This plate carries the steered drive wheel of a driverless stacker. Positions are radius and angle about the steering axis, seen from above with the nose at 270°.

Below hangs a slewing ring: inner race 225 outside, 168 bore, eight M10 threads on a 196 circle. The wheel's motor, 160 in diameter, stands up through that bore and the plate, and turns with the wheel. Above stand the steering servo (pilot 50, flange 80 square, screws M6 on a 66 square) at 171 mm, 311.25°, and two uprights, 20 thick and 60 wide, with outer faces 136 either side of the axis. The servo's pinion meshes with the ring. Also: an M16 spring guide at 143 mm, 270°; 16 mm stop pins at 127 mm, 53.5° and 261.5°; an M12 x 1 switch at 127 mm, 157.5°.

Walls stand 162 to each side and 190 ahead. The spring presses down with up to 5.5 kN; the tyre pushes sideways or lengthwise with up to 4 kN, 338 mm below the plate. Dry, indoors; 200 a year.

The gears need their 171 mm centres, and welding on the uprights will pull the plate. So I plasma-cut the outline from 20 mm S355, weld, and only then machine the race's recess and the servo's 50 mm bore in one set-up. Three 6.6 mm holes hold the plate on the fixture.

The recess is 225.05 in diameter and 3 deep, enough to centre the race and still leave 17 mm of plate. The 168 mm bore follows the race's own.

The weakest section runs beside that bore, between the uprights: about 5,200 mm³ at its lower edge. The spring puts 5.5 kN x 143 mm = 787 Nm on it. The tyre's 4 kN adds 1,350 Nm, half of it ahead of the axis. Together that gives about 280 MPa, without counting the ring bolted underneath; S355 of this thickness yields at 345.

Towards the nose the plate widens from 136 to 155 either side, because the servo's flange reaches 153. The stop pins' holes are reamed for a press fit.

CAD program (build123d, mm):

```python
"""Seat. Its recess centres the slewing ring, and its bore the servo."""

import math
from collections import namedtuple
from build123d import *

def sin(a):
    return math.sin(math.radians(a))


def cos(a):
    return math.cos(math.radians(a))


def symmetric(half):
    """A closed outline from its right half."""
    return [*half, *[(-x, y) for x, y in reversed(half)]]


def grid(dx, dy, x=0, y=0):
    return [(x + i * dx / 2, y + j * dy / 2) for i in SIDES for j in SIDES]


def circle_of(count, diameter, start=0, x=0, y=0):
    return [(x + diameter / 2 * cos(start + 360 * k / count), y + diameter / 2 * sin(start + 360 * k / count)) for k in range(count)]


SIDES = (-1, 1)
UP = (0, 0, 1)
DOWN = (0, 0, -1)
PITCH = {3: 0.5, 4: 0.7, 5: 0.8, 6: 1, 8: 1.25, 10: 1.5, 12: 1.75, 16: 2}
CLEAR = {3: 3.4, 4: 4.5, 5: 5.5, 6: 6.6, 8: 9, 10: 11, 12: 13.5, 16: 17.5}
BAY_X = 162
DOWEL_D = 16
DRIVE_Y = -385
STEER_RANGE = 95
MODULE = 3
RING_TEETH = 96
PINION_TEETH = 18
RACE_D = 225
RING_BORE = 168
SEAT_T = 20
RACE_SUNK = 3
RACE_PLAY = 0.05
RING_CIRCLE = 254
RING_SCREWS = circle_of(8, RING_CIRCLE, 22.5)
RACE_SCREWS = circle_of(8, 196, 22.5)
PINION_TURN = -13 * 360 / RING_TEETH
PINION_AT = circle_of(1, MODULE * (RING_TEETH + PINION_TEETH), PINION_TURN)[0]
SERVO_SCREWS = 66
SERVO_PILOT = 50
LUG_D = 24
HOME_AT = RING_SCREWS[3]  # a lug on this screw is under the switch when the wheel is straight, and meets a stop at each lock
STOP_TURN = STEER_RANGE + 2 * math.degrees(math.asin((LUG_D + DOWEL_D) / 2 / RING_CIRCLE))
STEER_STOPS = [tuple(Vector(*HOME_AT).rotate(Axis.Z, s * STOP_TURN))[:2] for s in SIDES]
LINK_T = 20
LINK_GAP = 3
SEAT_HALF = BAY_X - LINK_T - 2 * LINK_GAP
SPRING_Y = -528
Bore = namedtuple("Bore", "at way d depth kind blind sink fine", defaults=("plain", False, 0, None))


def through(points, t, d, kind="plain", sink=0):
    """Holes through a plate that lies on z = 0."""
    return [Bore((u, v, t), DOWN, d, t, kind, False, sink) for u, v in points]


SEAT_HOLES = (through(RACE_SCREWS, SEAT_T, CLEAR[10]) + through(grid(SERVO_SCREWS, SERVO_SCREWS, *PINION_AT), SEAT_T, 6, "tap") + through(STEER_STOPS, SEAT_T, DOWEL_D, "ream")
              + through([(0, SPRING_Y - DRIVE_Y)], SEAT_T, 16, "tap") + [Bore((*HOME_AT, SEAT_T), DOWN, 12, SEAT_T, "tap", fine=1)])
SERVO_SEAT = through([PINION_AT], SEAT_T, SERVO_PILOT, "bore")
SEAT_CLAMPS = through([(-110, -110), (-65, 110), (120, -55)], SEAT_T, CLEAR[6])  # they hold it on the mill's fixture


def facing(point, way):
    """A place whose z axis points along way."""
    return Location(Plane(point, z_dir=way))


def disc(d, z0, z1, points=((0, 0),), mode=Mode.ADD):
    with Locations(*[(x, y, (z0 + z1) / 2) for x, y in points]):
        Cylinder(d / 2, abs(z1 - z0), mode=mode)


def peg(d, point, way, length, mode=Mode.ADD):
    with Locations(facing(point, way)):
        Cylinder(d / 2, length, align=(Align.CENTER, Align.CENTER, Align.MIN), mode=mode)


def outline(points, radii=None):
    """A polygon; radii maps corners, by their number, to their rounding."""
    with BuildSketch() as s:
        with BuildLine():
            Polyline(*points, close=True)
        make_face()
        for k, r in (radii or {}).items():
            fillet(s.vertices().sort_by_distance((*points[k], 0))[0], r)
    return s.sketch


def pilot_depth(hole):
    return hole.depth + 3 * PITCH[hole.d]


def drill(holes):
    for h in holes:
        start = Vector(h.at) - Vector(h.way)
        peg(h.d, start, h.way, h.depth + (1 if h.blind else 2), Mode.SUBTRACT)
        if h.blind and h.kind == "tap":
            peg(round(h.d - PITCH[h.d], 1), h.at, h.way, pilot_depth(h), Mode.SUBTRACT)
        if h.sink:
            with Locations(facing(h.at, h.way)):
                Cone(h.sink / 2, 0, h.sink / 2, align=(Align.CENTER, Align.CENTER, Align.MIN), mode=Mode.SUBTRACT)


def cut_out(d, points):
    with Locations(*points):
        Circle(d / 2, mode=Mode.SUBTRACT)


wide = BAY_X - 7
with BuildPart() as p:
    with BuildSketch():
        add(outline(symmetric([(SEAT_HALF - 55, 128), (SEAT_HALF, 70), (SEAT_HALF, -60), (wide, -80), (wide, -184)]), {4: 8, 5: 60}))
        cut_out(RING_BORE, [(0, 0)])
    extrude(amount=SEAT_T, dir=UP)
    disc(RACE_D + RACE_PLAY, 0, RACE_SUNK, mode=Mode.SUBTRACT)
    drill(SEAT_HOLES + SERVO_SEAT + SEAT_CLAMPS)

result = p.part
```
